A mist tank needs a loose lid that a cleaner lifts off to refill it. The tank's wall is 2.2 mm thick, and its outline a rounded rectangle of about 147 x 165 mm. From its low side the brim rises about 52 mm to the other, along an arc of R267 and then level over the last 21 mm, with a finger notch 44 mm wide at its floor in the high side. On the axis a chimney, 36 mm across outside, ends 7 mm above the lowest brim; mist comes up it at about 30 Pa and must go out into the room, not back over the liquid. The tank empties from below by 300 mL an hour and has to breathe. A lamp beneath it should show from above. The liquid is dilute peroxide or hypochlorous acid; we need 800 lids a year.

I mould it in polypropylene, like any part that this mist wets all day. It is a 2.2 mm shell that follows the brim's arc and notch, so it lies on the tank all round and fits one way only. A lip 3 mm deep, with at least 0.2 mm of play inside the wall, keeps it from sliding yet lets it lift straight off.

A round hood reaches down 10 mm over the chimney's end, with about 0.7 mm of gap. The mist is led to two 8 mm holes above it, 28 mm apart. At 30 Pa air leaves at about √(2 × 30 / 1.2) = 7 m/s, which throws the mist clear of the lid. But an open gap round the chimney would be about 80 mm², the two holes are 100 mm², and the slots keep the tank at the room's pressure. So about 4 m/s would blow down through the gap, some 300 mL/s against 430 mL/s through the holes, and about 40% of the mist would go back over the liquid.

A soft silicone ring therefore closes the gap. It is a piece of its own, of 30 Shore A, 1.5 mm thick and 9 mm high. Its 39 mm bore is pulled over the hood's lowest 6 mm, which are 40.3 mm across, up to a shoulder. At its lower end, 3 mm below the hood, a flap 0.3 mm thick has a 34 mm hole, which the pull opens to about 35 mm. The chimney is 36.8 mm across there, so the flap overlaps it by 0.9 mm all round, and still closes when the lid lies 0.65 mm off centre, which is as far as the hood lets it go. I reckon that the flap presses on the chimney with about 0.2 N in all, so the lid, which weighs 0.5 N, still settles on the brim by itself.

A ring of slots, 12 x 2.2 mm and square to the rim, lets air into the tank and the lamp's light out. I leave them out where the notch's walls cross the ring. The two mould halves meet in the middle of the wall and shut on each other in the slots, so these need no slides.

The part in build123d (millimetres):

```python
"""Canister lid, as it lies on the tank: z = 0 is on the chimney's axis, 261 under the lowest brim, and the high side is at +y."""

import functools
import math
from build123d import *

CORE_X, CORE_Y = 14, 23  # centres of the section's corners
WALL, DRAFT, BORE_DRAFT = 2.2, 1, 0.5
CAN_R, COLLAR_H = 57.5, 155  # corner radius of the canister's outside at height COLLAR_H
HOOD_R = 19
HOOD_LOW = 258
RING_SEAT_WALL, RING_SEAT_H = 1.2, 6  # the hood's lower end, thinned for the silicone ring that closes on the chimney
LID_LOW = 244
SCOOP_Y, SCOOP_LOW, SCOOP_R, CAN_TOP = -97.5, 263, 265, 316
NOTCH_W, NOTCH_Z, NOTCH_SLANT = 41, 297.5, 15
SLOTS, SLOT_RING, SLOT_L, SLOT_W = 84, 46, 12, 2.2
NOZZLE_D, NOZZLE_PITCH = 8, 28
UP = (0, 0, 1)
DOWN = (0, 0, -1)
REAR = (1, 0, 0)


def spin(points):
    """A turned body from its half section, as (radius, z)."""
    with BuildPart() as body:
        with BuildSketch(Plane.XZ):
            Polygon(*points, align=None)
        revolve(axis=Axis.Z)
    return body.part


def cone(r, wide, narrow, draft=BORE_DRAFT):
    """A moulded pin or boss, of radius r at its wide end."""
    return spin([(0, wide), (r, wide), (r - abs(narrow - wide) * math.tan(math.radians(draft)), narrow), (0, narrow)])


def can_radius(z):
    """Corner radius of the canister's outside at that height."""
    return CAN_R - (COLLAR_H - z) * math.tan(math.radians(DRAFT))


def can_section(r):
    with BuildSketch() as section:
        RectangleRounded(2 * (CORE_X + r), 2 * (CORE_Y + r), r)
    return section.sketch


def can_body(r, wide, narrow, draft=DRAFT):
    """A body of the canister's section, with corner radius r at its wide end."""
    with BuildPart() as body:
        with BuildSketch(Plane((0, 0, wide), x_dir=REAR, z_dir=UP if narrow > wide else DOWN)):
            add(can_section(r))
        extrude(amount=abs(narrow - wide), taper=draft)
    return body.part


@functools.cache
def crown(drop):
    """All that lies more than drop under the canister's top: a scoop that rises toward +y, with a finger notch."""
    top, floor, lean = CAN_TOP - drop, NOTCH_Z - drop, math.tan(math.radians(NOTCH_SLANT))
    foot = NOTCH_W / 2 + drop * math.tan(math.radians(45 - NOTCH_SLANT / 2))
    shoulder = foot + (top - floor) * lean
    with BuildPart() as solid:
        with BuildSketch(Plane.XZ) as outline:
            Polygon((-120, 0), (120, 0), (120, top), (shoulder, top), (foot, floor), (-foot, floor), (-shoulder, top), (-120, top), align=None)
            fillet(outline.vertices().filter_by(lambda v: abs(abs(v.X) - shoulder) < 0.01), 9 - drop)
            fillet(outline.vertices().filter_by(lambda v: abs(abs(v.X) - foot) < 0.01), 3 + drop)
        extrude(amount=120, both=True)
        with Locations(Location((0, SCOOP_Y, SCOOP_LOW + SCOOP_R), (0, 90, 0))):
            Cylinder(SCOOP_R + drop, 300, rotation=(0, 0, 180), mode=Mode.SUBTRACT)
    return solid.part


def slot_places():
    """Evenly round the lid, each slot square to the rim; none where the notch's walls cross the ring."""
    path = can_section(SLOT_RING).wire()
    start = path.param_at_point((0, -CORE_Y - SLOT_RING, 0))
    places = []
    for k in range(SLOTS):
        u = (start + k / SLOTS) % 1
        spot, along = path @ u, path % u
        if spot.Y < 0 or not NOTCH_W / 2 - 6 < abs(spot.X) < NOTCH_W / 2 + 12:
            places.append(Location((spot.X, spot.Y), math.degrees(math.atan2(along.Y, along.X))))
    return places


lip = can_radius(SCOOP_LOW) - WALL - 0.3
with BuildPart() as under:  # locating lip, and the hood over the chimney
    with BuildSketch(Plane.XY.offset(LID_LOW)):
        add(can_section(lip))
        add(can_section(lip - 1.6), mode=Mode.SUBTRACT)
    extrude(amount=CAN_TOP - LID_LOW)
    add(Pos(0, 0, -3) * crown(WALL), mode=Mode.SUBTRACT)
    add(cone(HOOD_R + 2, NOTCH_Z, HOOD_LOW + RING_SEAT_H))  # its end is the ring's shoulder
    add(cone(HOOD_R + RING_SEAT_WALL, HOOD_LOW + RING_SEAT_H, HOOD_LOW))
    add(cone(HOOD_R, HOOD_LOW, NOTCH_Z + 1), mode=Mode.SUBTRACT)
    add(crown(WALL / 2), mode=Mode.INTERSECT)
with BuildPart() as lid:
    add(can_body(can_radius(CAN_TOP + 2), CAN_TOP + 2, LID_LOW))
    add(crown(0), mode=Mode.INTERSECT)
    add(crown(WALL), mode=Mode.SUBTRACT)
    with BuildSketch(Plane.XY.offset(LID_LOW)):
        with Locations(*slot_places()):
            Rectangle(SLOT_W, SLOT_L)
        with GridLocations(NOZZLE_PITCH, 0, 2, 1):
            Circle(NOZZLE_D / 2)
    extrude(amount=CAN_TOP, mode=Mode.SUBTRACT)
    add(under.part)

result = lid.part
```
